A toy robot's grey ABS face has a recess across its eyes for a coloured band. Please design the band.

The datum is the recess's flat floor, with x from the face's middle and z up from the ground. The recess is 3 mm high in the middle, from z = 103.2 to 106.2. At its ends, x = ±10, it runs from about 103.5 to 107.7. Round each eye, at x = ±5, z = 105.2, it widens downward to a circle of 7 mm. Milky light guides, 4.7 mm across, come forward through both eye centres and must show. Their tops are cut off along the recess's upper edge.

The floor has a 2.4 mm hole at x = 0, z = 104.7. The face round the recess stands about 7 mm forward of the floor in the middle and slopes back to the sides. At the recess's ends it is down to about the floor's level: 0.5 mm forward of it at the upper corners, 0.5 mm behind it at the lower ones.

Children will pick at the edges, and the band must not come off as a small part. 200,000 a year.

Along its top and between the eyes, the band fills the recess so closely that a fingernail finds little edge. At its flat back it has about 0.05 mm of room on each side. ABS is chosen because it can be cemented to the ABS face over that whole back; the bond still needs a pull test. A separate moulding in its own colour also saves painting.

A band that filled the recess out to x = ±10 could be picked at there. The recess has little or no wall at those ends, so up to 1.4 mm of the band's end would stand bare, and its lower corners would overhang the face by about 0.2 mm. So the band ends at x = ±8.7 at the bottom and ±9.7 at the top. Its front falls straight from 2.8 mm deep at x = ±7.6 to 0.9 mm at ±8.6, and is no deeper from there outward.

The face's designer is asked to end the recess at the same ±8.7 and ±9.7, with its floor and its upper and lower edges as they are. Its end walls are then about 1 mm high at the bottom and 1.4 mm at the top, so the band's 0.9 mm ends lie 0.1 to 0.5 mm below the face. Until the recess is shortened, those ends would still stand bare, so the band must not be made before that.

The eye rims stand out of the face by up to 1 mm, but the recess still holds them more than 2 mm deep.

The front follows the face as far as x = ±7.6. It is 6.4 mm deep at the middle ridge and 0.9 mm at the ends. Round each eye a rim slopes back with the cheek, with an opening about 0.15 mm wider than the light guide. The opening breaks through the band's upper edge, so only the rim below each eye, about 1 mm thick, joins the band's middle to its ends.

It is injection moulded and parted on the back, so no parting line shows. The gate is on the back too, in a dimple 0.7 mm deep over the face's hole. Its mark can't hold the band off its seat.

CAD program (CadQuery, mm):

```python
"""Eye mask."""

import math
import cadquery as cq

PIN_DRAFT = 0.6  # degrees, on bosses and in wells
EYE, EYE_D, RING_D, EYE_Y = (5, 105.2), 4.7, 7, -16.4
VISOR = [(0, 106.2), (9.7, 107.63), (8.7, 103.47), (0, 103.2)]  # ends where the face still gives the recess a wall 1 mm high
VISOR_Y = -11.4  # floor of the recess that takes the mask
MASK_GATE = (0, VISOR_Y - 0.7, 104.7)  # floor of the dimple in the mask's back that sinks its gate mark


def outline(points, inset):
    """Clockwise corners (u, v), inset from the given ones."""
    spots = [cq.Vector(*p) for p in points]
    corners = []
    for k, p in enumerate(spots):
        a, b = (p - spots[k - 1]).normalized(), (spots[(k + 1) % len(spots)] - p).normalized()
        q = p + cq.Vector(a.y + b.y, -a.x - b.x) * (inset / (1 + a.dot(b)))
        corners.append((q.x, q.y))
    return corners


def both(points):
    """A half outline and its mirror image about u = 0."""
    return [*points, *((-p[0], p[1]) for p in points[::-1] if p[0])]


def rise(length):
    return abs(length) * math.tan(math.radians(PIN_DRAFT))


def pad(points, start, end, inset=0):
    """An outline extruded forward from y = start to end, narrowing by the draft."""
    return (
        cq.Workplane("XZ", origin=(0, start, 0))
        .polyline(outline(points, inset))
        .close()
        .workplane(offset=start - end)
        .polyline(outline(points, inset + rise(end - start)))
        .close()
        .loft(ruled=True)
    )


def post(at, d, start, end):
    """A round boss or well, d across at its end and wider by the draft at its start."""
    cone = cq.Solid.makeCone(
        d / 2 + rise(end - start), d / 2, start - end, cq.Vector(at[0], start, at[1]), cq.Vector(0, -1, 0)
    )
    return cq.Workplane(obj=cone)


UNDER_BROW = both([*VISOR[:2], (VISOR[1][0], 95)])


def cheek(way):
    return cq.Plane(origin=(way * EYE[0], EYE_Y + 0.2, EYE[1]), xDir=(0, 0, 1), normal=(way * 0.45, -1, 0))


def visor(start, end, grow=0):
    """The band across the eyes with the two round rims under it; it narrows from start to end."""
    band = pad(both(VISOR), start, end, -grow)
    under_brow = pad(UNDER_BROW, start, end, -grow)
    rim = RING_D + 2 * grow
    for way in (1, -1):
        ring = post((way * EYE[0], EYE[1]), rim - 2 * rise(end - start), start, end)
        band = band.union(ring.intersect(under_brow))
    return band


def make_eye_mask():
    front = [(0, -17.8), (7.6, -14.2), (8.6, VISOR_Y - 0.9), (10, VISOR_Y - 0.9)]  # once the recess is shortened to match, the ends lie below the face and can't be picked at
    mask = (
        cq.Workplane("XY", origin=(0, 0, 100))
        .polyline(both([*front, (10, VISOR_Y)]))
        .close()
        .extrude(10)
    )
    for way in (1, -1):  # a rim round each eye, sloping back with the cheek
        rim = (
            post((way * EYE[0], EYE[1]), RING_D - 0.35, VISOR_Y, -20)
            .cut(cq.Workplane(cheek(way)).rect(30, 30).extrude(15))
            .faces("<Y")
            .edges()
            .fillet(0.5)
        )
        mask = mask.union(rim)
    mask = mask.intersect(visor(VISOR_Y, -20, -0.04))
    for way in (1, -1):
        mask = mask.cut(post((way * EYE[0], EYE[1]), EYE_D - 0.05, VISOR_Y + 1, -20))
    return mask.cut(post(MASK_GATE[::2], 1.8, VISOR_Y + 1, MASK_GATE[1]))


result = make_eye_mask()
```
